This part links the fourth and fifth axes of a robot's wrist. Datum: where the two axes cross; x points forward along the fourth, y along the fifth.

- Fourth axis: the reducer's output, 230 across, ends at x = −295, with 24 M10 on a 200 circle.
- Fifth axis: the reducer sits at y = −62, with a 100 spigot, 14 M14 and two 12 mm pins on a 140 circle. Opposite, a 65 × 90 × 13 bearing ends at y = 62.
- A 35 mm hollow shaft runs along x in two 35 × 55 × 10 bearings, starting at x = −295 and −88. Its bevel gear, 94 across, meets another at the datum and goes in from the front.
- A fork swings 125 degrees each way round the head. Its cheeks are 134 apart; the head has 89 mm of radius. From x = −120 to −100 the neck may be 100 across.
- Peak 5.8 kNm on each axis. The gears run in grease. 500 a year.

A wide flange, a slim neck and a hollow head with seats on four sides make this a casting: ductile iron, sand cast round one core and milled in four set-ups.

The flange is 260 across and 40 thick. A 5 mm recess centres it on the reducer's output, and the M10 heads sink in from the front.

The neck decides the strength. At x = −120 it is 92 outside and 62 inside, so 5.8 kNm bends it to about 96 MPa, and the same moment in twist gives 48 MPa in shear. Toward the flange it swells in long curves.

The head is 170 across and 124 wide, which leaves 5 mm to each cheek. A 97 mm bore in its front lets the bevel gear through. A cap closes it afterwards, in a 100 mm seat.

The bearing seats for the hollow shaft are bored on one axis, one from each end of the neck. Two grease ports open into the head. Of two pads on the flange, a milled one takes a fixture that finds the axes' zero, and the other a bracket.

The model, in build123d:

```python
"""Wrist base."""

import functools
import math
from typing import NamedTuple
from build123d import *

FOREARM_LONG = 1250
DRAFT, STOCK = 1.5, 3  # degrees on castings; metal left on faces that are machined
TIGHT = 0.01
LEAD_IN, SKIM = 0.8, 42  # chamfer at a bore's mouth; what one cutter sweeps on the diameter of a cored bore
PITCH = {3: 0.5, 4: 0.7, 5: 0.8, 6: 1, 8: 1.25, 10: 1.5, 12: 1.75, 14: 2, 16: 2, 20: 2.5}
DOWEL = (12, 28)
GAUGE_PIN = 8
FOREARM_END = 855
ROLL_CARRIER_D = 230
ROLL_LONG = 100
NECK_FLANGE_D, NECK_FLANGE, HEAD_D, HEAD_HALF = 260, 40, 170, 62
NECK_BEARING = (35, 55, 10)  # 61907
BIG_MITRE = (3, 30, 15, 78)
TRUNNION_BEARING = (65, 90, 13)
X, Y, Z = Vector(1, 0, 0), Vector(0, 1, 0), Vector(0, 0, 1)
SIDES = (-1, 1)


def on(at, way):
    """The plane through a point that looks one way; its x is toward X, or Y if it looks along X."""
    toward = Y if abs(way.X) > 0.9 else X
    return Plane(origin=at, x_dir=toward - way * toward.dot(way), z_dir=way)


def side_plane(y):
    """The plane at y in which a side view (x, z) is drawn."""
    return Plane.XZ.offset(-y)


def polar(r, degrees):
    return r * math.cos(math.radians(degrees)), r * math.sin(math.radians(degrees))


def ring(d, count, start=0):
    return [polar(d / 2, start + 360 * k / count) for k in range(count)]


def outline(*corners):
    """A face through corners (x, y) or (x, y, radius)."""
    points, edges, ends = [Vector(c[0], c[1]) for c in corners], [], []
    for k, (corner, p) in enumerate(zip(corners, points)):
        a, b = (points[k - 1] - p).normalized(), (points[(k + 1) % len(points)] - p).normalized()
        if len(corner) < 3:
            ends.append((p, None, p))
            continue
        half = math.acos(a.dot(b)) / 2
        back = corner[2] / math.tan(half)
        ends.append((p + a * back, p + (a + b).normalized() * corner[2] * (1 / math.sin(half) - 1), p + b * back))
    for (start, middle, end), following in zip(ends, ends[1:] + ends[:1]):
        if middle is not None:
            edges.append(Edge.make_three_point_arc(start, middle, end))
        if (following[0] - end).length > 1e-6:
            edges.append(Edge.make_line(end, following[0]))
    return Face(Wire(edges))


def oblong(x0, x1, y0, y1, r):
    return outline((x0, y0, r), (x1, y0, r), (x1, y1, r), (x0, y1, r))


def prism(face, plane, long):
    return Solid.extrude(plane * face, plane.z_dir * long)


def spun(*corners, at=(0, 0, 0), way=Z):
    """A solid of revolution from corners (radius, height) or (radius, height, fillet)."""
    return Solid.revolve(on(at, way).location * (Plane.XZ * outline(*corners)), 360, Axis(at, way))


def rod(d, start, end, at=(0, 0, 0), way=Z):
    return Solid.make_cylinder(d / 2, end - start, on(Vector(at) + way * start, way))


def drafted(face, plane, up, down=0, edge=0, draft=DRAFT):
    """A cast slab that narrows both ways from its parting plane, with rounded edges."""
    halves = []
    for way, high in ((plane.z_dir, up), (-plane.z_dir, down)):
        if high:
            start = plane * face
            half = Solid.extrude_taper(start if start.normal_at().dot(way) > 0 else -start, way * high, draft)
            halves.append(half.fillet(edge, half.faces().sort_by(Axis((0, 0, 0), way))[-1].edges()) if edge else half)
    return halves[0].fuse(*halves[1:]) if len(halves) > 1 else halves[0]


def cut(*solids):
    add(list(solids), mode=Mode.SUBTRACT)


def blend(piece, radius):
    """Fillets the seam that the last feature left."""
    fillet(piece.edges(Select.NEW), radius)


class Seat(NamedTuple):
    """A round face or bore: its floor's centre, the way it opens, its diameter and depth, and what is left in its middle."""
    at: tuple
    way: Vector
    d: float
    deep: float
    middle: float = 0
    lead_in: float = 0

    def solids(self):
        r, c = self.d / 2, self.lead_in
        mouth = [(r, self.deep - c), (r + c + 1, self.deep + 1)] if c else [(r, self.deep)]
        return [spun((self.middle / 2, 0), (r, 0), *mouth, (self.middle / 2, mouth[-1][1]), at=self.at, way=self.way)]


class Pad(NamedTuple):
    """A milled face or pocket with round corners."""
    at: tuple
    way: Vector
    wide: float
    high: float
    deep: float
    corner: float = 11

    def solids(self):
        return [prism(oblong(-self.wide / 2, self.wide / 2, -self.high / 2, self.high / 2, self.corner), on(self.at, self.way), self.deep)]


class Holes(NamedTuple):
    """Drilled, tapped or reamed holes in a face; sink is the diameter and height of a counterbore or spot face above that face."""
    at: tuple
    way: Vector
    spots: list
    d: float
    deep: float
    tapped: bool = False
    sink: tuple = ()
    reamed: bool = False

    @property
    def drill(self):
        """The drill's diameter, and the depth of its full diameter."""
        return (self.d - PITCH[self.d], self.deep + 2.5 * PITCH[self.d]) if self.tapped else (self.d, self.deep)

    def places(self, lift=0):
        return [on(self.at, self.way).location * Pos(u, v, lift) for u, v in self.spots]

    def solids(self):
        d, deep = self.drill
        wall = [(0, -deep - d / 2 * math.tan(math.radians(31 if self.reamed else 20))), (d / 2, -deep)]
        wall += [(d / 2, -self.deep), (self.d / 2, -self.deep)] if self.tapped else []
        wall += [(self.d / 2, 0), (self.sink[0] / 2, 0), (self.sink[0] / 2, self.sink[1])] if self.sink else [(self.d / 2, 1)]
        hole = spun(*wall, (0, wall[-1][1]))
        return [place * hole for place in self.places()]


def tapped(at, way, spots, d, deep, sink=()):
    return Holes(at, way, spots, d, deep, True, sink)


def reamed(at, way, spots, d, deep):
    return Holes(at, way, spots, d, deep, reamed=True)


def port(at, way, deep, thread=12, passage=6):
    """A grease port: the thread for its plug, and the passage behind it."""
    return [tapped(at, way, CENTRE, 8, thread), Holes(at, way, CENTRE, passage, deep)]


def faced(at, way, d, middle=0):
    return Seat(at, way, d, STOCK + 1, middle)


def bore(mouth, way, d, deep, middle=0):
    return Seat(tuple(Vector(mouth) - way * deep), way, d, deep, middle, LEAD_IN)


def machine(features):
    """Cuts faces and bores, then holes."""
    for kinds in ((Seat, Pad), Holes):
        if solids := [solid for f in features if isinstance(f, kinds) for solid in f.solids()]:
            add(solids, mode=Mode.SUBTRACT, clean=False)


CENTRE = [(0, 0)]
NECK_BACK = FOREARM_END + ROLL_LONG - FOREARM_LONG
ROLL_CARRIER_SPOTS = ring(200, 24, 7.5)
NECK_HOLES = Holes((NECK_BACK + NECK_FLANGE - 12, 0, 0), X, ROLL_CARRIER_SPOTS, 12, NECK_FLANGE - 10, sink=(17.5, 15))
BEND_CARRIER_SPOTS = ring(140, 18, 10)
BEND_CARRIER_SCREWS = tapped((0, -HEAD_HALF, 0), -Y, BEND_CARRIER_SPOTS[2:-2], 14, 24)
BEND_DOWEL_HOLES = reamed(BEND_CARRIER_SCREWS.at, -Y, [BEND_CARRIER_SPOTS[1], BEND_CARRIER_SPOTS[-2]], DOWEL[0], DOWEL[1] / 2)
NOSE_AT, NOSE_D, NOSE_BORE, NOSE_BORE_END, NOSE_FLOOR = 68, 100, 97, -30, -52
NECK_BEARINGS_AT = (-BIG_MITRE[3] - NECK_BEARING[2], NECK_BACK)
GAUGE_PAD = Pad((NECK_BACK + 13, -134, 0), -Y, 50, 110, STOCK + 1)
NECK_BRACKET_SCREWS = tapped((NECK_BACK + 13, 136, 0), Y, [(0, -32), (0, 32)], 8, 13)
HEAD_PORTS = [port((0, 0, s * HEAD_D / 2), Z * s, 32) for s in SIDES]
WRIST_BASE_CUTS = [
    faced((NECK_BACK - 5, 0, 0), -X, 290, 30), bore((NECK_BACK - 5, 0, 0), -X, ROLL_CARRIER_D, 5, 30), bore((NECK_BACK, 0, 0), -X, NECK_BEARING[1] - TIGHT, NECK_BEARING[2], 12),
    Seat((NOSE_AT - 10, 0, 0), X, NOSE_D, 30, 50), Seat((NOSE_BORE_END, 0, 0), X, NOSE_BORE, NOSE_AT - 9 - NOSE_BORE_END, NOSE_BORE - SKIM),
    Seat((NECK_BEARINGS_AT[0], 0, 0), X, NECK_BEARING[1] - TIGHT, 18, 12), NECK_HOLES,
    GAUGE_PAD, reamed(GAUGE_PAD.at, -Y, [(0, -32), (0, 32)], GAUGE_PIN, 14), NECK_BRACKET_SCREWS, *HEAD_PORTS[0], *HEAD_PORTS[1],
    *(faced((0, s * HEAD_HALF, 0), Y * s, HEAD_D + 14, 70) for s in SIDES), BEND_CARRIER_SCREWS, BEND_DOWEL_HOLES,
    bore((0, -HEAD_HALF, 0), -Y, 100, 16, 56), bore((0, HEAD_HALF, 0), Y, TRUNNION_BEARING[1] - TIGHT, TRUNNION_BEARING[2], 46)]


@functools.cache
def wrist_base_outside():
    back, half = NECK_BACK - 5 - STOCK, HEAD_HALF + STOCK
    face = NECK_BACK + NECK_FLANGE
    with BuildPart() as wrist:
        add(spun((0, back), (NECK_FLANGE_D / 2, back), (NECK_FLANGE_D / 2, face - 3, 14), (84, face + 1, 10), (58, -195, 120), (46, -120, 120), (46, -40), (0, -40), way=X))
        add(spun((0, -half), (HEAD_D / 2 - 2, -half), (HEAD_D / 2, 0), (HEAD_D / 2 - 2, half), (0, half), way=Y))
        blend(wrist, 12)
        pad = drafted(oblong(back + 4, face - 10, -46, 46, 6), side_plane(-116), 20, edge=2, draft=5)
        add([pad, pad.mirror(Plane.XZ)])  # for mastering, and for the conduit's bracket
    return wrist.part


@functools.cache
def wrist_base_room():
    with BuildPart() as room:
        wall, seat = NECK_BACK + 16, NECK_BEARINGS_AT[0] + 14
        add(spun((0, NECK_BACK - 30), (24.5, NECK_BACK - 30), (24.5, wall), (62, wall, 6), (62, -255, 30), (42, -195, 60), (31, -120), (24.5, -104), (24.5, seat), (38, seat),
                 (44, NOSE_FLOOR), (0, NOSE_FLOOR), way=X))
        add(spun((0, -85), (47, -85), (47, -47), (56, -47, 4), (56, 44, 4), (40, 44), (40, 85), (0, 85), way=Y))
        add([rod(NOSE_BORE - 2 * STOCK, NOSE_FLOOR, 105, way=X), rod(NOSE_D, NOSE_FLOOR - 1, NOSE_BORE_END + 2, way=X)])
    return room.part


with BuildPart() as wrist:
    add(wrist_base_outside())
    cut(wrist_base_room())
    machine(WRIST_BASE_CUTS)

result = wrist.part
```
